We need a part that unlatches a pluggable module from its cage, 100,000 a year. Measure x from the module's plug end, y from its centreline, z from the cage floor (mm).

Cage flaps rest in each side just outward of shoulders at x = 33.8. Pulled 1.8 outward, the part must lift both past y = ±8.775 and itself stay within ±9.175; each presses back with 9 N. Side grooves span z = 1.25 to 7.25. Their floors are at y = ±7.65, but ±8.65 from x = 43.3 to 61.3. Pockets, z = 2.95 to 5.55, run inward of the shoulders to x = 31.2.

Stop slots in the groove's lower wall run x = 64.8 to 69.0, with clearance slots at 34.2 to 38.4, all at y = ±7.65 to ±8.25. The stop slots end at z = -0.2; the clearance slots open onto the cage floor. Return springs start at x = 70.7, y = ±5, z = 0.85, and push back with 6.9 N together. From x = 70 to 76.6 the body narrows to a nose 13.8 wide, with its underside at z = -0.2. At each spring's start a slot 1.3 wide, reaching up to z = 1.85, opens through that underside. A soft handle, moulded on beyond x = 70, pulls with 30 N.

One strip can reach both flaps: two arms in the grooves, joined by a bridge under the nose. It is stamped in a progressive die from 0.4 stainless 304.

Each arm is sunk where the flap rests and rises at its tip on a 30° ramp. Drawn out 1.8, the ramp lifts the flap to about y = 9.12. The tip's neck is 2.2 high to pass the pocket, and the flap bears 1.7 from it: 9 x 1.7 / (2.2 x 0.4² / 6) = 260 MPa. Annealed strip would bend, so the temper is half-hard, yielding at about 760 MPa.

Lugs 2.4 long in the 4.2 stop slots give the 1.8 stroke; a second pair keeps the arms in their grooves. Two fingers on the bridge push the springs.

Joggles bend across the grain at 0.4 inside radius. The bridge folds run along it, where hard strip cracks sooner, and get 0.8. Four 1.5 holes in each arm key the handle.

The model, in CadQuery:

```python
"""Latch slider."""

from math import radians, sin, tan
import cadquery as cq

WIDTH = 18.35
HEIGHT = 8.5
STOP_X = 4.2
SHOULDER_X = STOP_X + 29.6  # the cage's flaps catch here
FRONT_X = 76.6
NOSE_Z = -0.2
ARM_Z = HEIGHT / 2
PLAY = 0.1
STRIP = 0.4
BEND_R = 0.4
FOLD_R = 0.8  # between bridge and arms: these bends run along the grain of the half-hard strip
ARM_OUT, ARM_DIP, ARM_H, TIP_X, TIP_H = 9.15, 1, 5.7, 31.4, 2.2
JOGGLES = [(63.5, 30, 1), (40.8, 15, -1), (33.7, 30, 1)]  # x, angle, out or in; the last one lifts the cage's flap
ARM_IN = ARM_OUT - ARM_DIP - STRIP  # inner face of the sunk stretches
BRIDGE_X, BRIDGE_END, BRIDGE_Z = 71.2, FRONT_X, NOSE_Z - PLAY - STRIP
LUGS = [(64.8, 67.2, 0.1), (34.4, 36.4, 0.5)]  # from, to, lower edge: the first ends the stroke, both keep the arm in
KEY_D, KEY_HOLES = 1.5, [(x, z) for x in (72.6, 75.1) for z in (2.2, 5.2)]  # the pull tab is moulded through these
FINGER_X, FINGER_W, FINGER_TOP = 70.3, 1.1, 1.7  # the fingers that press the springs
SPRING_YS = (-5, 5)
ARM_LOW = ARM_Z - ARM_H / 2
ARM_TOP = ARM_Z + ARM_H / 2
ARM_OUTLINE = [  # x, z, corner radius
    (BRIDGE_X, ARM_LOW, 0.3),
    *[p for x0, x1, z in LUGS for p in ((x1, ARM_LOW, 0.2), (x1, z, 0.2), (x0, z, 0.2), (x0, ARM_LOW, 0.2))],
    (SHOULDER_X + PLAY, ARM_LOW, 0.2), (SHOULDER_X + PLAY, ARM_Z - TIP_H / 2, 0.2), (TIP_X, ARM_Z - TIP_H / 2, 0.4),
    (TIP_X, ARM_Z + TIP_H / 2, 0.4), (SHOULDER_X + PLAY, ARM_Z + TIP_H / 2, 0.2), (SHOULDER_X + PLAY, ARM_TOP, 0.2),
    (BRIDGE_END, ARM_TOP, 0.8)]


def rounded_polygon(wp, corners):
    """Closed outline through corners given as (x, y, corner radius)."""
    points = [cq.Vector(x, y) for x, y, _ in corners]
    for i, (p, (_, _, r)) in enumerate(zip(points, corners)):
        u = (points[i - 1] - p).normalized()
        v = (points[(i + 1) % len(points)] - p).normalized()
        half = u.getAngle(v) / 2
        start, end = p + u * (r / tan(half)), p + v * (r / tan(half))
        wp = wp.lineTo(start.x, start.y) if i else wp.moveTo(start.x, start.y)
        if r:
            mid = p + (u + v).normalized() * (r / sin(half) - r)
            wp = wp.threePointArc((mid.x, mid.y), (end.x, end.y))
    return wp.close()


mid_r = BEND_R + STRIP / 2
upright = BRIDGE_Z + STRIP + FOLD_R

# one arm: its joggled plan, cut to its outline
plan = []
for side in (1, -1):  # outer face, inner face
    y = ARM_IN + STRIP / 2 + side * STRIP / 2
    face = [(BRIDGE_END, y, 0)]
    for x, angle, way in JOGGLES:
        bend = side * way * STRIP / 2
        x += bend * tan(radians(angle / 2))
        face.append((x, y, mid_r - bend))
        y += way * ARM_DIP
        face.append((x - ARM_DIP / tan(radians(angle)), y, mid_r + bend))
    face.append((TIP_X, y, 0))
    plan += face[::side]

arm_side = (
    rounded_polygon(cq.Workplane("XZ"), ARM_OUTLINE + [(BRIDGE_END, upright, 0), (BRIDGE_X, upright, 0)])
    .pushPoints(KEY_HOLES)
    .circle(KEY_D / 2)
    .extrude(-WIDTH)
)
arm = rounded_polygon(cq.Workplane("XY"), plan).extrude(HEIGHT).intersect(arm_side)

# half of the bridge, with its spring finger
bridge = rounded_polygon(
    cq.Workplane("YZ", origin=(BRIDGE_X, 0, 0)),
    [
        (0, BRIDGE_Z, 0),
        (ARM_IN + STRIP, BRIDGE_Z, FOLD_R + STRIP),
        (ARM_IN + STRIP, ARM_LOW, 0),
        (ARM_IN, ARM_LOW, 0),
        (ARM_IN, BRIDGE_Z + STRIP, FOLD_R),
        (0, BRIDGE_Z + STRIP, 0),
    ],
).extrude(BRIDGE_END - BRIDGE_X)

finger = rounded_polygon(
    cq.Workplane("XZ", origin=(0, SPRING_YS[1], 0)),
    [
        (BRIDGE_X, BRIDGE_Z, 0),
        (FINGER_X, BRIDGE_Z, BEND_R + STRIP),
        (FINGER_X, FINGER_TOP, 0),
        (FINGER_X + STRIP, FINGER_TOP, 0),
        (FINGER_X + STRIP, BRIDGE_Z + STRIP, BEND_R),
        (BRIDGE_X, BRIDGE_Z + STRIP, 0),
    ],
).extrude(FINGER_W / 2, both=True)

result = arm.union(bridge).union(finger).mirror("XZ", union=True)
```
